To shut a water supply, an installer turns this part with a screwdriver and it presses a rubber-faced poppet onto its seat, in no more than four turns. Counting from the inner end of the bonnet that holds it, the bonnet has 9.5 mm of M12 × 1 thread, then a 10.1 mm bore with a 10 × 1.5 mm O-ring at 14.5 mm, and ends at 17.7 mm. Inward, the seated poppet's 16 mm back lies 4.5 mm away. It must be free to lift 3 mm when the stop is open, and be pressed 0.4 mm past first contact when shut. Its 7 mm shank, 10.3 mm long, needs guiding, and a 4.8 mm spring behind it needs a seat 9 mm outward of the bonnet's end. Water at up to 82 °C pushes outward with 68 N, or 135 N on test, and must never drive the part out. Quantity: 8,000 a year.

The stem is turned from C360 brass bar. A collar 15 mm across and 1.5 mm thick sits at the inner end. It cannot pass the M12 thread, so the stem goes in from inside the bonnet and stays there. On test the collar's root carries 135 / (π × 10.5 × 1.5) = 2.7 MPa in shear.

With the collar against the bonnet, the stem's end stands 3 mm from the poppet, which is its lift. Shutting takes 3 + 0.4 mm, or 3.4 turns at 1 mm pitch.

The end is bored 7.2 mm wide and 10.5 mm deep. This guides the 7 mm shank, and its floor seats the spring. The thinnest wall round it, just outward of the thread, is 1.4 mm.

Outside, the plain 10 mm round runs through the O-ring. It still stands 7.4 mm proud when shut, with a slot 1.5 mm wide and 2 mm deep for the screwdriver.

CAD program (CadQuery, mm):

```python
"""Stem. Z counts outward from the poppet's seat; the bonnet's inner end is at Z = 8."""

import cadquery as cq

SLOT_W = 1.5
SLOT_DEEP = 2
RELIEF = 1.5
RELIEF_W = 1.85
BONNET_START = 8
STEM_D, STEM_END = 10, 36.5
STEM_THREAD = 12
STEM_THREAD_END = 16
STEM_COLLAR = 15
POPPET_BACK = 3.5
LIFT, GUIDE_D, GUIDE_FLOOR, GUIDE_MOUTH = 3, 7.2, 17, 0.4

STEM_START = POPPET_BACK + LIFT

# collar, thread relief, thread and stem, from the bottom up
stem = (
    cq.Workplane("XY", origin=(0, 0, STEM_START))
    .circle(STEM_COLLAR / 2)
    .extrude(BONNET_START - STEM_START)
    .faces(">Z")
    .workplane()
    .circle((STEM_THREAD - RELIEF) / 2)
    .extrude(RELIEF_W)
    .faces(">Z")
    .workplane()
    .circle(STEM_THREAD / 2)
    .extrude(STEM_THREAD_END - BONNET_START - RELIEF_W)
    .faces(">Z")
    .edges()
    .chamfer(0.7)
    .faces(">Z")
    .workplane()
    .circle(STEM_D / 2)
    .extrude(STEM_END - STEM_THREAD_END)
    .faces(">Z")
    .edges()
    .chamfer(0.4)
)

# A slot along X across an end.
stem = stem.faces(">Z").workplane().rect(40, SLOT_W).cutBlind(-SLOT_DEEP)

# guide bore, its mouth countersunk
stem = (
    stem.faces("<Z")
    .workplane()
    .cskHole(GUIDE_D, GUIDE_D + 2 * GUIDE_MOUTH, 90, depth=GUIDE_FLOOR - STEM_START)
)

result = stem
```
